Two latches hold the bottom of a pool robot to its cover; the owner opens them by finger to empty the filter. Measure from the hinge axis, midway along the latch.
- Hinge: two 3 mm pins in the cover, reaching in to 28.5 mm from the middle.
- Recess: 78 mm wide. Its back wall is 4.5 mm inboard at 17 mm below the axis, leaning 7.5° away above that.
- Catch: the bottom has a lip 60 mm wide, 0.5 to 2.5 mm outboard, underside 26.5 mm below the axis. Behind it an upward groove is open from below, 5 mm wide.
- Load: 40 N down on the lip when the robot is lifted full of water; tilted, one end may take it all.
- It must click shut, and swing out by 20°.
- At most 17 mm outboard. Chlorinated water, sun; 120,000 yearly.

Carrying and clicking ask for opposite things, one stiff and one springy, so I separate them. Two hooks, 10 mm wide and 3 mm thick, reach under the lip with 0.4 mm of play. If one takes the whole 40 N at a lever of about 8 mm, it sees some 20 MPa. Between them a tongue 20 mm wide and 1.2 mm thick clicks 0.8 mm up behind the lip. Over its 9 mm that bends it by 1.5 x 1.2 x 0.8 / 9² = 1.8%.

Polypropylene takes that strain again and again and bears chlorine. Sun makes the plain grade brittle, and then a hook could snap under the full robot, so the latch must be moulded in a black, UV-stabilised one.

The body is a curved shell 76 mm wide, its face 2.5 mm thick, leaving 1 mm at each side of the recess. Each pin is pressed into two seats, the side wall and a rib further in. A bead along the arched lower edge gives the finger a hold. A slot through the top lets a mould slide form the tongue's barb; side pins core the hinge holes.

The model, in FreeCAD:

```python
"""Latch, shut. The hinge axis lies at y = 147.5, z = 82; x runs along the latch from its middle, y points outboard and z up."""

import math
import FreeCAD as App
import Part
from FreeCAD import Vector

WALL = 2.5
DRAFT = 1
RIB_DRAFT = 0.6
SMALL_PIN_D = 3
DOME_TOP_Z = 131
LATCH_W = 76
LATCH_Z = (47, 95.5)
LATCH_FACE = [(44, 152), (52, 156.6), (62, 158.2), (78, 158), (96, 157)]  # z, y at its sides
LATCH_CROWN, LATCH_ARCH, LATCH_BACK_Y = 2.5, 4, 144
LATCH_TOP_FALL, FINGER_LIP = 14, (2.5, 0.7)  # degrees; height and rise of the bead along the lower edge
NOTCH_Y = 143
HINGE_Y, HINGE_Z, HINGE_PIN_X = 147.5, 82, 28.5
LIP_Y = (148, 150)
LIP_Z = 55.5
HOOK_X, HOOK_W, HOOK_T, HOOK_PLAY, HOOK_RAMP = 22, 10, 3, 0.4, (2, 0.8)
TONGUE_W, TONGUE_T, TONGUE_ROOT_Y, CATCH_H, CATCH_ANGLE = 20, 1.2, 156.4, 0.8, 50
FAR = 500


def slope(degrees):
    return math.tan(math.radians(degrees))


def oblong(x0, x1, y0, y1, r=0):
    return [(x0, y0, r), (x1, y0, r), (x1, y1, r), (x0, y1, r)]


def outline(plan, inset=0, z=0):
    """The face of a plan, set in on all sides, at a height."""
    points = [Vector(x, y, z) for x, y, _ in plan]
    hand = math.copysign(1, sum(a.cross(b).z for a, b in zip(points, points[1:] + points[:1])))
    corners = []
    for k, point in enumerate(points):
        a = (point - points[k - 1]).normalize()
        b = (points[(k + 1) % len(points)] - point).normalize()
        corner = point + Vector(0, 0, hand).cross(a + b) * (inset / (1 + a.dot(b)))
        radius = plan[k][2] and max(plan[k][2] - math.copysign(1, hand * a.cross(b).z) * inset, 0.6)
        half_turn = a.getAngle(b) / 2
        reach = radius * math.tan(half_turn)
        middle = corner + (b - a).normalize() * (radius / math.cos(half_turn) - radius)
        corners.append((corner - a * reach, middle, corner + b * reach))
    edges = []
    for (start, middle, end), (following, _, _) in zip(corners, corners[1:] + corners[:1]):
        if (end - start).Length > 1e-6:
            edges.append(Part.Arc(start, middle, end).toShape())
        if (following - end).Length > 1e-6:
            edges.append(Part.LineSegment(end, following).toShape())
    return Part.Face(Part.Wire(edges))


def lofted(faces, ruled=True):
    return Part.makeLoft([face.OuterWire for face in faces], True, ruled, False, 8)


def prism(plan, z0, z1, draft=0):
    """A plan raised from z0 to z1, narrowing on the way by the draft."""
    face = outline(plan, 0, z0)
    if draft:
        return lofted([face, outline(plan, abs(z1 - z0) * slope(draft), z1)])
    return face.extrude(Vector(0, 0, z1 - z0))


def beyond(point, normal, inset=0):
    """All that lies past a plane, which is set back by inset."""
    normal = Vector(*normal).normalize()
    place = App.Placement(Vector(*point) - normal * inset, App.Rotation(Vector(0, 0, 1), normal))
    return Part.makeBox(2 * FAR, 2 * FAR, FAR, Vector(-FAR, -FAR, 0)).transformed(place.toMatrix())


def above(z):
    return beyond((0, 0, z), (0, 0, 1))


def latch_face(inset):
    """All that lies behind the latch's curved face."""
    faces = []
    for x, out in ((-LATCH_W / 2 - 2, 0), (0, LATCH_CROWN), (LATCH_W / 2 + 2, 0)):
        line = [Vector(x, y + out - inset, z) for z, y in LATCH_FACE]
        back = [Vector(x, NOTCH_Y - 5, p.z) for p in (line[-1], line[0])]
        curve = Part.BSplineCurve()
        curve.interpolate(line)
        faces.append(Part.Face(Part.Wire([curve.toShape(), *Part.makePolygon([line[-1], *back, line[0]]).Edges])))
    return lofted(faces, False)


def across(plan, y0, y1, draft=0):
    """A plan in x and z, raised from y0 to y1."""
    return prism(plan, -y0, -y1, draft).rotated(Vector(0, 0, 0), Vector(1, 0, 0), 90)


def over_latch(depth):
    """All that lies over the latch's slanted top, set in by a depth."""
    return beyond((0, LATCH_BACK_Y, LATCH_Z[1]), (0, slope(LATCH_TOP_FALL), 1), depth)


def barb_slot():
    """The way through the latch's top by which the mould reaches the barb."""
    plan = oblong(-TONGUE_W / 2 - 1.2, TONGUE_W / 2 + 1.2, LIP_Y[0] - 1.1, TONGUE_ROOT_Y + 0.45, 0.6)
    return prism(plan, LIP_Z - HOOK_PLAY - TONGUE_T / 2, DOME_TOP_Z, draft=-RIB_DRAFT)


def latch_plan(bottom, top):
    half = LATCH_W / 2
    return [(-half, bottom, 3), (-half + 12, bottom + 1, 30), (0, bottom + LATCH_ARCH + 1, 90), (half - 12, bottom + 1, 30),
            (half, bottom, 3), (half, top, 2), (-half, top, 2)]


half, (bottom, top), out = LATCH_W / 2, LATCH_Z, LATCH_FACE[2][1] + LATCH_CROWN + 1
seat, depth, (lip_h, lip_rise) = LIP_Z - HOOK_PLAY, out - LATCH_BACK_Y, FINGER_LIP
back = outline(latch_plan(bottom, top), 0, -LATCH_BACK_Y)
front = outline(latch_plan(bottom, top - depth * slope(LATCH_TOP_FALL)), depth * slope(RIB_DRAFT), -out)
latch = lofted([back, front]).rotated(Vector(0, 0, 0), Vector(1, 0, 0), 90)
latch = latch.common(latch_face(0))
latch = latch.makeFillet(1.5, max(latch.Faces, key=lambda f: f.CenterOfMass.y).Edges)

bead = across(latch_plan(bottom + 1.2, top), LATCH_BACK_Y, out, draft=RIB_DRAFT)
bead = bead.cut(across(latch_plan(bottom + 1.2 + lip_h, top + 1), LATCH_BACK_Y, out, draft=-DRAFT))
bead = bead.common(across(oblong(8 - half, half - 8, bottom, LIP_Z + 5), LATCH_BACK_Y, out, draft=3))
latch = latch.fuse(bead.common(latch_face(-lip_rise))).removeSplitter()

hollow = across(oblong(-half + 3, half - 3, bottom - 5, top, 1), out, LATCH_BACK_Y - 1, draft=-RIB_DRAFT)
latch = latch.cut(hollow.common(latch_face(WALL)).cut(over_latch(WALL)))

(ramp_l, ramp_h), tip = HOOK_RAMP, LIP_Y[0] - HOOK_RAMP[0]
parts = []
for x in (-HOOK_X, HOOK_X):  # these carry the base; a ramp draws the cover down, and a chamfer rides over the ledge
    hook = across(oblong(x - HOOK_W / 2, x + HOOK_W / 2, seat - HOOK_T, seat), tip, out, draft=-0.5)
    hook = hook.cut(beyond((0, tip, seat - ramp_h), (0, -ramp_h, ramp_l)))
    parts.append(hook.cut(beyond((0, tip, seat - ramp_h - 0.6), (0, -1, -1))))
for x in (-HINGE_PIN_X - 1.5, HINGE_PIN_X + 1.5):  # second seats of the hinge pins
    rib = across(oblong(x - 0.9, x + 0.9, HINGE_Z - 5, top), LATCH_BACK_Y, out, draft=-RIB_DRAFT)
    parts.append(rib.cut(over_latch(WALL / 2)))

# the tongue clicks in behind the base's lip
tip, barb, face = LIP_Y[0] - 3.4, LIP_Z + CATCH_H, seat - 0.1
foot, crest = (LIP_Y[0] - 0.1 - (z - LIP_Z) / slope(CATCH_ANGLE) for z in (face, barb))
profile = [(tip, face - TONGUE_T + 0.1), (out, face - TONGUE_T - 0.05), (out, barb + 0.1), (TONGUE_ROOT_Y + 0.5, barb),
           (TONGUE_ROOT_Y, face), (foot, face), (crest, barb), (crest - 0.5, barb), (tip, face - 0.1)]
points = [Vector(-TONGUE_W / 2, y, z) for y, z in profile]
parts.append(Part.Face(Part.makePolygon(points + points[:1])).extrude(Vector(TONGUE_W, 0, 0)))

hooks = parts[0].multiFuse(parts[1:]).common(latch_face(WALL / 2))
latch = latch.fuse(hooks).removeSplitter()

latch = latch.cut(barb_slot().common(above(HINGE_Z - 10)))  # as wide as the slide needs
latch = latch.cut(Part.makeCylinder((SMALL_PIN_D - 0.08) / 2, LATCH_W + 2, Vector(-half - 1, HINGE_Y, HINGE_Z), Vector(1, 0, 0)))
latch = latch.cut(across([(-8, 66, 0.6), (0, 57, 0.6), (8, 66, 0.6)], out, HINGE_Y).cut(latch_face(0.6)))  # thumb mark

result = latch
Part.show(result)
```
